On top of a driverless truck's posts sits a flat base plate with a computer and a network switch. They need a closed hood. You have its rear wall.

Datum: the joint with the front wall, which runs across the truck, and the base plate's top. The front wall's two ends arrive there with their outer faces 680 mm apart; they are 2 mm thick. A sheet roof, cut to follow your outline, lies on pillars 148 mm high. The computer reaches 82 mm behind the joint and needs room for air and cables. The base plate ends at 156 mm.

The hood must lift off in one piece for service. It sees dust, an occasional knock from a carton, and people looking at it. 300 a year.

One sheet can make the back and both returning ends. That puts the only upright joints halfway along the sides, where they are straight butt welds to the front wall.

The back stands 114 mm behind the joint. That leaves 30 mm behind the computer, and 42 mm of base plate outside as a ledge that meets a knock first. The height is 148 mm, so wall and pillars carry the roof together.

The sheet is 2 mm DC01, the same as the front, so the edges meet flush. DC01 rolls cleanly to the 22 mm outside radius at both corners, which also leaves no sharp edge at a carton's height. It is laser-cut flat, without holes, then rolled, welded to front and roof, and powder-coated as one hood.

The model, in CadQuery:

```python
"""Head back. It is drawn like the front wall, and turned half round on the truck: here the joint lies at x = 36 and the back's outside at x = -78. The base plate's top is z = 0."""

import cadquery as cq

POST_TOP = 2008
CAP_T = 10
HEAD_Z = POST_TOP + CAP_T
HEAD_FLOOR = HEAD_Z + CAP_T
HEAD_FRONT, HEAD_REAR, HEAD_HALF, HEAD_TOP, HEAD_T, HEAD_R = -78, 150, 340, 2176, 2, 22

HEAD_MID = (HEAD_FRONT + HEAD_REAR) / 2


def head_block(front, half, radius):
    """A block from the front to the joint, its two front corners rounded."""
    return (
        cq.Workplane("XY", origin=(front, 0, 0))
        .box(HEAD_MID - front, 2 * half, HEAD_TOP - HEAD_FLOOR, centered=(False, True, False))
        .edges("|Z and <X")
        .fillet(radius)
    )


def head_wall():
    outside = head_block(HEAD_FRONT, HEAD_HALF, HEAD_R)
    inside = head_block(HEAD_FRONT + HEAD_T, HEAD_HALF - HEAD_T, HEAD_R - HEAD_T)
    return outside.cut(inside)


result = head_wall()
```
